Under a picking robot's steel plate, this bracket holds one shoulder's reducer and stops its arm; 900 are needed a year, for use behind a splash cover 160 mm wide inside. From the shoulder axis and the bracket's front face: the plate lies 76 mm above, with M8 screws at x ±54, 12, 28 and 48 back, and pins at x ±25, 18 back, one round of 8 mm and one with a 10 mm shank; the reducer has a 90 mm pilot 24 long, a 118 rim that seats 40 back, and eight M5 on 109; a front ring takes four M3 at radius 62.5, and a 6 mm setting pin enters at (47, 22). The arm's hub, 76 mm across, reaches in 15 deep; its stop dog, 56 mm in radius, ±12° wide and 1 to 15 back, swings ±65° about -x and meets two 32 × 16 × 14 buffers on 4 mm pins; drive torque peaks at 141 N m, and a runaway at 480.

The bracket needs a thick bored wall, a foot for the plate and stiff corners, which suits a grey iron sand casting milled on front, back and top. Draft is 1.5°.

The 42 mm wall follows from what sits in it: 15.5 for the dog's track, 24.5 for the reducer's pilot and 2 round its rim. The foot runs back to 56, because the last screw row lies at 48. Two gussets of about 8 mm tie it to the wall.

The track opens ±77.5°, so the dog meets a buffer 0.5° past its travel. Each nest leaves 3.5 mm beside the buffer for it to swell. In a runaway the plate screws see 480 / 0.108 = 4.4 kN, shared by three M8.

The ring's M3 threads begin 4 mm inside, which gives those short screws more length to stretch.

The model, in FreeCAD:

```python
"""Drive bracket, about the shoulder axis: z = 0 is its front face, z points toward the arm and y up.

BRACKET_Y, OUTPUT_Y and the second figures of BRACKET_SCREWS and BRACKET_DOWELS count back from the arm's mid-plane, 37 mm before that face.
"""

import math

import FreeCAD as App
import Part
from FreeCAD import Vector

ARM_UP, ARM_DOWN = 35, 95  # travel from level
PITCH = {3: 0.5, 4: 0.7, 5: 0.8, 6: 1.0, 8: 1.25}
TAP_DRILL = {3: 2.5, 4: 3.3, 5: 4.2, 6: 5.0, 8: 6.8}
CLEAR = {3: 3.4, 4: 4.5, 5: 5.5, 6: 6.6, 8: 9.0}
DRILL_POINT = 140
LEAD = 0.5  # lead-in of pilots and bores
PLATE_Z = 76
BRACKET_SCREWS = [(x, y) for x in (-54, 54) for y in (49, 65, 85)]
BRACKET_DOWELS = [(-25, 55), (25, 55)]
BRACKET_Y, BRACKET_HALF, BRACKET_WALL, BRACKET_DEPTH = 37, 72, 42, 56
BRACKET_ROOM, GUSSET_END, CAST_DRAFT, CAST_FILLET = 63, -10, 1.5, 3
SEAT_D, LIP_D, LIP_T = 120, 80, 15.5
BRACKET_TAP, DOWEL_DEPTH = 18, 10
BRACKET_PIN = dict(shank=10, sunk=DOWEL_DEPTH)
DOG_HALF = 12
DOG_R = 56
TRACK_R = 57
BUFFER_L = 32
BUFFER_W = 16
OVERTRAVEL = 0.5
BUFFER_PIN_D = 4
BUFFER_PIN_SUNK = 8
BUFFER_PIN_AT = (0, BUFFER_L / 2 - 6)
NEST_ROOM = 3.5  # at each side of a buffer, for it to swell
STOP_ANGLE = (ARM_UP + ARM_DOWN) / 2 + DOG_HALF + OVERTRAVEL
ZERO_AT, ZERO_D, ZERO_DEPTH = (47, 22), 6, 12  # mastering: a 6 mm pin goes through arm and ring into the bracket when the arm is level
RING_SCREW_R = 62.5
RING_RELIEF = 4  # the bracket's threads begin this far in, so that the ring's screws stretch over two diameters
BIG_GEAR = dict(proud=6, nose=90, nose_l=24, rim_circle=109, rim_holes=8)
OUTPUT_Y = 47  # the shoulder reducer's output face
SEAT_DEPTH = OUTPUT_Y + BIG_GEAR["proud"] + BIG_GEAR["nose_l"] - BRACKET_Y
FLIP = App.Rotation(Vector(1, 0, 0), 180)


def polar(r, angle):
    return r * math.cos(math.radians(angle)), r * math.sin(math.radians(angle))


def circle_of(d, count, start=0):
    return [polar(d / 2, start + 360 * k / count) for k in range(count)]


def lean(height, angle):
    return height * math.tan(math.radians(angle))


def polygon(points):
    return Part.Face(Part.makePolygon(points + points[:1]))


def turned(points):
    """(radius, z) points, revolved about z."""
    return polygon([Vector(r, 0, z) for r, z in points]).revolve(Vector(0, 0, 0), Vector(0, 0, 1), 360)


def drill_depth(d, thread):
    """Full-diameter depth of the tap drill under a thread that deep."""
    return thread + 3 * PITCH[d]


def point_of(d):
    return d / 2 / math.tan(math.radians(DRILL_POINT / 2))


def drilled(d, depth):
    return turned([(0, 0), (d / 2, 0), (d / 2, -depth), (0, -depth - point_of(d))])


def tapped(d, depth):
    drill, deep = TAP_DRILL[d], drill_depth(d, depth)
    return turned([(0, 0), (d / 2, 0), (d / 2, -depth), (drill / 2, -depth), (drill / 2, -deep), (0, -deep - point_of(drill))])


def bored(d, depth):
    """A flat-bottomed seat with its lead-in."""
    return turned([(0, 0), (d / 2 + LEAD, 0), (d / 2, -LEAD), (d / 2, -depth), (0, -depth)])


def plain(d, depth):
    return Part.makeCylinder(d / 2, depth, Vector(0, 0, -depth))


def top(z, points=((0, 0),)):
    return [App.Placement(Vector(x, y, z), App.Rotation()) for x, y in points]


def under(z, points=((0, 0),)):
    return [App.Placement(Vector(x, y, z), FLIP) for x, y in points]


def on_top(points):
    turn = App.Rotation(Vector(1, 0, 0), -90)
    return [App.Placement(Vector(x, PLATE_Z, BRACKET_Y - y), turn) for x, y in points]


def cut(shape, tool, places):
    return shape.cut([tool.transformed(place.toMatrix()) for place in places])


def room_outline(z, grow):
    """The room between the gussets, open downward past the wall."""
    centre, r, low = BRACKET_ROOM - 2 * CAST_FILLET, 2 * CAST_FILLET + grow, -3 * BRACKET_ROOM
    side, mid = centre + r, centre + r * math.sqrt(0.5)
    a, b = Vector(-side, low, z), Vector(-side, centre, z)
    c, d = Vector(-centre, side, z), Vector(centre, side, z)
    e, f = Vector(side, centre, z), Vector(side, low, z)
    return Part.Wire([
        Part.LineSegment(a, b).toShape(),
        Part.Arc(b, Vector(-mid, mid, z), c).toShape(),
        Part.LineSegment(c, d).toShape(),
        Part.Arc(d, Vector(mid, mid, z), e).toShape(),
        Part.LineSegment(e, f).toShape(),
        Part.LineSegment(f, a).toShape(),
    ])


def bracket_casting():
    """The wall with its foot and two gussets."""
    half = BRACKET_HALF
    back = half - lean(BRACKET_DEPTH, CAST_DRAFT)
    upper = polygon([
        Vector(-half, 0, 0), Vector(half, 0, 0),
        Vector(back, 0, -BRACKET_DEPTH), Vector(-back, 0, -BRACKET_DEPTH),
    ]).extrude(Vector(0, PLATE_Z, 0))
    lower = Part.makeCone(back, half, BRACKET_DEPTH, Vector(0, 0, -BRACKET_DEPTH), Vector(0, 0, 1), 180)
    lower.rotate(Vector(0, 0, 0), Vector(0, 0, 1), 180)
    casting = upper.fuse(lower).removeSplitter()

    room = Part.makeLoft([
        room_outline(-BRACKET_WALL, 0),
        room_outline(-2 * BRACKET_WALL, lean(BRACKET_WALL, CAST_DRAFT)),
    ], True, True)
    rim = [e for e in room.Edges
           if abs(e.CenterOfMass.z + BRACKET_WALL) < 1e-4 and e.CenterOfMass.y > -2 * BRACKET_ROOM]
    room = room.makeFillet(CAST_FILLET, rim)

    slope = [(BRACKET_ROOM - 2 * CAST_FILLET, -BRACKET_DEPTH), (GUSSET_END, -BRACKET_WALL), (-2 * half, -BRACKET_WALL), (-2 * half, -BRACKET_DEPTH)]
    below = polygon([Vector(-2 * half, y, z) for y, z in slope]).extrude(Vector(4 * half, 0, 0))
    return casting.cut(room).cut(below).removeSplitter()


def buffer_seat(side):
    swing = App.Placement(Vector(0, 0, 0), App.Rotation(Vector(0, 0, 1), 180 + side * STOP_ANGLE))
    return swing * App.Placement(Vector(DOG_R - BUFFER_W / 2, side * BUFFER_L / 2, 0), App.Rotation(Vector(0, 0, 1), 90 - 90 * side))


BUFFER_SEATS = [buffer_seat(side) for side in (-1, 1)]
BUFFER_PINS = [tuple(seat.multVec(Vector(*BUFFER_PIN_AT, 0)))[:2] for seat in BUFFER_SEATS]


def stop_track():
    """The dog's track in the bracket's lip, with a nest for a buffer at each end."""
    floor = Vector(0, 0, -LIP_T)
    sector = Part.makeCylinder(TRACK_R, LIP_T, floor, Vector(0, 0, 1), 2 * STOP_ANGLE)
    sector.rotate(Vector(0, 0, 0), Vector(0, 0, 1), 180 - STOP_ANGLE)
    width, length = BUFFER_W + 2 * NEST_ROOM, BUFFER_L + NEST_ROOM
    nest = Part.makeBox(width, length, LIP_T, Vector(-width / 2, -length / 2 - NEST_ROOM / 2, -LIP_T))
    nest = nest.makeFillet(NEST_ROOM, [e for e in nest.Edges if e.BoundBox.ZLength > LIP_T / 2])
    nests = [nest.transformed(seat.toMatrix()) for seat in BUFFER_SEATS]
    return Part.makeCylinder(LIP_D / 2, LIP_T, floor).multiFuse([sector] + nests).removeSplitter()


RING_SCREWS = circle_of(2 * RING_SCREW_R, 4, 45)
RIM_SCREWS = circle_of(BIG_GEAR["rim_circle"], BIG_GEAR["rim_holes"], 22.5)
RING_TAP, RIM_TAP = 11, 11

bracket = bracket_casting()
bracket = cut(bracket, bored(SEAT_D, BRACKET_DEPTH - SEAT_DEPTH), under(-BRACKET_DEPTH))
bracket = cut(bracket, bored(BIG_GEAR["nose"], SEAT_DEPTH - LIP_T), under(-SEAT_DEPTH))
bracket = bracket.cut(stop_track())
bracket = cut(bracket, drilled(BUFFER_PIN_D, BUFFER_PIN_SUNK + 1), top(-LIP_T, BUFFER_PINS))
bracket = cut(bracket, tapped(5, RIM_TAP), under(-SEAT_DEPTH, RIM_SCREWS))
bracket = cut(bracket, tapped(3, RING_TAP), top(0, RING_SCREWS))
bracket = cut(bracket, plain(CLEAR[3], RING_RELIEF), top(0, RING_SCREWS))
bracket = cut(bracket, drilled(ZERO_D, ZERO_DEPTH), top(0, [ZERO_AT]))
bracket = cut(bracket, tapped(8, BRACKET_TAP), on_top(BRACKET_SCREWS))
bracket = cut(bracket, drilled(8, DOWEL_DEPTH + 1), on_top(BRACKET_DOWELS[:1]))
bracket = cut(bracket, plain(BRACKET_PIN["shank"], BRACKET_PIN["sunk"]), on_top(BRACKET_DOWELS[1:]))

result = bracket.removeSplitter()
Part.show(result)
```
